Middle gear of a two-stage drive in a solar toy car, 50,000 a year. Lengths count from the support face on the motor's side, along a fixed 2.0 mm steel pin on which this gear turns.
- The second support face is about 7.0 mm away.
- Input: an acetal pinion on a parallel axis 9.5 mm off, with 8 teeth, module 0.5, 20°, profile shift +0.4 and teeth from 2.9 to 7.4 mm. Reduction 3.75:1.
- Output: an acetal wheel on the other side, 11 mm off, with 36 teeth, shift -0.4 and teeth from 2.6 to 4.1 mm. Reduction 4.5:1.
- On the output axis, from 4.4 mm on, turns a sleeve 5.7 mm in diameter.
- 400 rpm and up to 2.2 mN m, without grease. The motor gives only 0.65 mN m, so friction must stay low.

The two reductions fix the teeth: 30 on the wheel, 8 on the pinion. Both mates are acetal, so this gear is PA6, as unlike plastics wear each other less. One mould half forms both rings of teeth, which keeps them true to each other.

The wheel's shift of -0.4 matches its mate and holds its tip to 15.6 mm, which passes the sleeve by about 0.4 mm. The pinion's shift of +0.4 leaves 0.5 mm of wall between the tooth roots and the bore; unshifted teeth would leave 0.3. The bore has 0.15 mm of play on the pin.

To keep friction low, only two small faces touch the supports: a 3 mm boss on the pinion's end and a 6.8 mm ring on the wheel's back. End play is about 0.3 mm. The gate's stub stays sunk inside the ring, where it can't rub.

CAD program (build123d, mm):

```python
"""Compound gear; z = 0 is the end of the pinion's boss, about 0.2 mm from the support face on the motor's side, and z points away from the motor."""

from math import acos, cos, pi, radians, sin, tan
from build123d import *

LEAD = 0.3  # depth of the bore's lead-in at each end
MODULE = 0.5
PINION_TEETH = 8
COMPOUND_TEETH = 30
SHIFT, PINION_TIP_D, BACKLASH = 0.4, 5.2, 0.1
SHAFT_D = 2
PIN_PLAY = 0.15
ROOT_R = 0.15
GEAR_W = 1.5
THRUST_D, THRUST_H = 3, 0.3  # a boss on the compound gear's pinion, and a ring on its wheel's back, alone touch the supports
THRUST_RING_D, THRUST_RING_BORE, THRUST_RING_H = 6.8, 5.4, 0.7  # the gate's stub lies sunk inside this ring
COMPOUND_L = 6
LOW = (Align.CENTER, Align.CENTER, Align.MIN)


def turned(*outline):
    """A body of revolution about z from (radius, z) corners."""
    with BuildPart() as body:
        with BuildSketch(Plane.XZ):
            Polygon(*outline, align=None)
        revolve(axis=Axis.Z)
    return body.part


def teeth(module, count, shift=0, tip_d=None, blend=0):
    """A 20 degree involute outline with a tooth on +x."""
    pressure, pitch_r = radians(20), module * count / 2
    base_r, root_r = pitch_r * cos(pressure), pitch_r - module * (1.25 - shift)
    tip_r = tip_d / 2 if tip_d else pitch_r + module * (1 + shift)
    thickness = module * (pi / 2 + 2 * shift * tan(pressure) - BACKLASH)
    start_r = max(base_r, root_r)

    def flank(r):
        roll = acos(min(base_r / r, 1))
        angle = thickness / (2 * pitch_r) + tan(pressure) - pressure - tan(roll) + roll
        return r * cos(angle), r * sin(angle)

    with BuildSketch() as tooth:
        with BuildLine():
            side = ThreePointArc(*[flank(r) for r in (start_r, (start_r + tip_r) / 2, tip_r)])
            Line((0, 0), side @ 0)
            mirror(about=Plane.XZ)
            Line(side @ 1, ((side @ 1).X, -(side @ 1).Y))
        make_face()
    with BuildSketch() as outline:
        with PolarLocations(0, count):
            add(tooth.sketch)
        Circle(root_r)
        if blend:
            fillet(outline.vertices().sort_by_distance((0, 0, 0))[: 2 * count], blend)
    return outline.sketch


def shaft_bore(diameter, length):
    """A bore from z = 0 to length, with a lead-in at both ends."""
    r, lead = diameter / 2, LEAD / 2
    return turned((0, 0), (r + lead, 0), (r, LEAD), (r, length - LEAD), (r + lead, length), (0, length))


def pinion_teeth():
    return teeth(MODULE, PINION_TEETH, SHIFT, PINION_TIP_D, ROOT_R)


with BuildPart() as gear:
    Cylinder(THRUST_D / 2, THRUST_H, align=LOW)
    with BuildSketch(Plane.XY.offset(THRUST_H)):
        add(pinion_teeth())
    extrude(amount=COMPOUND_L - GEAR_W - THRUST_H)
    with BuildSketch(Plane.XY.offset(COMPOUND_L - GEAR_W)):
        add(teeth(MODULE, COMPOUND_TEETH, -SHIFT), rotation=180 / COMPOUND_TEETH)
    extrude(amount=GEAR_W)
    with Locations((0, 0, COMPOUND_L)):
        add(turned((THRUST_RING_BORE / 2 - 0.1, 0), (THRUST_RING_D / 2 + 0.1, 0), (THRUST_RING_D / 2, THRUST_RING_H), (THRUST_RING_BORE / 2, THRUST_RING_H)))
    add(shaft_bore(SHAFT_D + PIN_PLAY, COMPOUND_L), mode=Mode.SUBTRACT)

result = gear.part
```
